A trailer jack's screw pushes up on the housing's cap through a small ball bearing. One of these parts lies below the bearing and one above; they should be interchangeable.
- Both slip over a 14.97 mm journal.
- The lower one rests on the screw's shoulder, a ring 18.5 mm in outside diameter. The bearing's race on it is 27.8 mm across, with its balls on a 21.5 mm circle.
- The upper one lies between a 28 mm race and the cap, whose underside is flat over 40.3 mm. The cap is held at its rim, on a tube with a 51.75 mm bore, and should bend as little as possible.
- The lower one is also the stop for the nut when the jack is wound in.
- Load: 13.3 kN. Quantity: 200,000 a year.

The narrow shoulder decides the bore. A 15.5 mm bore leaves 0.5 mm of play, so it needs no grinding, and still keeps 80 mm² on the shoulder. That ring sees 166 MPa, which even soft C45 would bear, as it yields at about 340 MPa.

The cap decides the outside. At 40 mm, the largest round size that lies on its flat, the load reaches the cap 5.9 mm inside the tube's bore; straight from the 28 mm race it would be 11.9 mm. The washer is 6 mm thick, so that it spreads the load and doesn't dish. The upper one decides the hardness: where the cap bears only on its rim, bending puts about 440 MPa on the edge of its bore. Soft C45 would yield there, so the washer is C45, stamped and hardened to 42 HRC, which yields above 1,000 MPa.

It is a plain ring, the same on both faces, so it can't be fitted the wrong way up or in the wrong place.

The model, in OpenSCAD:

```openscad
// Thrust washer.

$fn = 96;

thrust_d = 40;
thrust_bore = 15.5;
thrust_t = 6;  // one washer on each side of the bearing; the upper one stiffens the cap
outside = thrust_d;
bore = thrust_bore;
thickness = thrust_t;

eps = 0.01;

difference() {
    cylinder(d = outside, h = thickness);
    translate([0, 0, -eps])
        cylinder(d = bore, h = thickness + 2 * eps);
}
```
